The last turning piece of a robot's hollow wrist is the face that carries the welding torch. z = 0 is that face, and the wrist lies at negative z.

- Tool side: a 50 mm pilot, six M5 screws on a 65 mm circle, and a 5 mm dowel on the same circle at 30°.
- A crossed roller bearing, 70 mm bore, lies from z = −31 to −18. Its inner ring must be clamped axially.
- Behind it, a ring gear bears on that ring at z = −31. Its pilot reaches to z = −27. Six M4 screws on a 63 mm circle come through it.
- A fixed ring with an 80.8 mm bore surrounds the flange from z = −18 to −4. A drilled dot on its front, toward +y, is the fixed zero mark.
- A 36 mm cable passes through the middle.

The tool weighs 6 kg, and peak drive torque is 24 N m. The zero position must be visible. We build 40 a year.

The flange does two jobs: it carries the tool and it clamps the bearing. It is turned from C45 in two chuckings, then drilled, tapped and reamed in a jig, and blackened.

The rim is 80 mm across, 0.4 mm clear of the fixed ring. Its shoulder at z = −18 meets the bearing's inner ring, and a 69.99 mm journal centres it. The journal ends at z = −26.9, which is 0.1 mm short of the gear's pilot. The M4 screws therefore squeeze the bearing ring and not the two parts.

The core holes of the tool's and the gear's threads overlap slightly in depth, so the two circles are turned 30° against each other. The 50 mm bore takes the tool's pilot and passes the cable.

If the dowel alone took the peak torque, it would carry 24 / 0.0325 = 740 N, or 38 N/mm² in shear.

A drilled dot marks zero on the 4 mm of rim that stays in view.

The part in OpenSCAD (millimetres):

```openscad
// Tool flange. Its face is z = 0.

$fn = 96;
eps = 0.01;

PITCH = [[4, 0.7], [5, 0.8]];
TAP_DRILL = [[4, 3.3], [5, 4.2]];
LEAD_IN = 0.5;  // chamfer on the journal's end and the rim's front edge
WRIST = 105;
HAND_END = 87;

FLANGE_BEARING_BORE = 70;
FLANGE_BEARING_WIDTH = 13;

// two drilled dots stand in line when an axis is at zero
MARK_D = 2.5;
MARK_DEEP = 2;

FLANGE_D = 80;
FLANGE_BORE = 50;
FLANGE_PCD = 65;
FLANGE_N = 6;
FLANGE_SCREW = 5;
FLANGE_THREAD = 11;
FLANGE_DOWEL = 5;
FLANGE_DOWEL_ANGLE = 30;
FLANGE_GEAR_PCD = 63;
FLANGE_GEAR_SCREW = 4;
FLANGE_PILOT = 4;

FLANGE_BACK = HAND_END - FLANGE_BEARING_WIDTH + FLANGE_PILOT + 0.1 - WRIST;
journal = FLANGE_BEARING_BORE / 2 - 0.005;
shoulder = HAND_END - WRIST;

// A bolt circle; its first hole lies at the start angle.
module circle_of(n, pcd, start = 0) {
    for (k = [0 : n - 1])
        rotate([0, 0, start + 360 * k / n])
            translate([pcd / 2, 0, 0])
                children();
}

// A hole down from z = 0.
module drill(d, depth) {
    translate([0, 0, -depth])
        cylinder(d = d, h = depth + eps);
}

// Blind threads; the core hole goes three pitches deeper.
module tap(d, depth) {
    drill(d, depth);
    drill(lookup(d, TAP_DRILL), depth + 3 * lookup(d, PITCH));
}

module mark() {
    translate([0, 0, 1])
        drill(MARK_D, MARK_DEEP + 1);
}

module flange() {
    difference() {
        rotate_extrude($fn = 192)
            polygon([
                [FLANGE_BORE / 2, FLANGE_BACK],
                [journal - LEAD_IN, FLANGE_BACK],
                [journal, FLANGE_BACK + LEAD_IN],
                [journal, shoulder],
                [FLANGE_D / 2, shoulder],
                [FLANGE_D / 2, -LEAD_IN],
                [FLANGE_D / 2 - LEAD_IN, 0],
                [FLANGE_BORE / 2, 0]
            ]);

        // ring gear screws, from the back
        translate([0, 0, FLANGE_BACK])
            rotate([180, 0, 0])
                circle_of(FLANGE_N, FLANGE_GEAR_PCD, 180 / FLANGE_N)
                    tap(FLANGE_GEAR_SCREW, 12);

        // tool screws
        circle_of(FLANGE_N, FLANGE_PCD)
            tap(FLANGE_SCREW, FLANGE_THREAD);

        // dowel
        rotate([0, 0, FLANGE_DOWEL_ANGLE])
            translate([FLANGE_PCD / 2, 0, 0]) {
                drill(FLANGE_DOWEL, 8);
                drill(FLANGE_DOWEL - 0.2, 8.5);
            }

        // zero mark on the rim
        translate([0, FLANGE_D / 2, -2.2])
            rotate([-90, 0, 0])
                mark();
    }
}

flange();
```
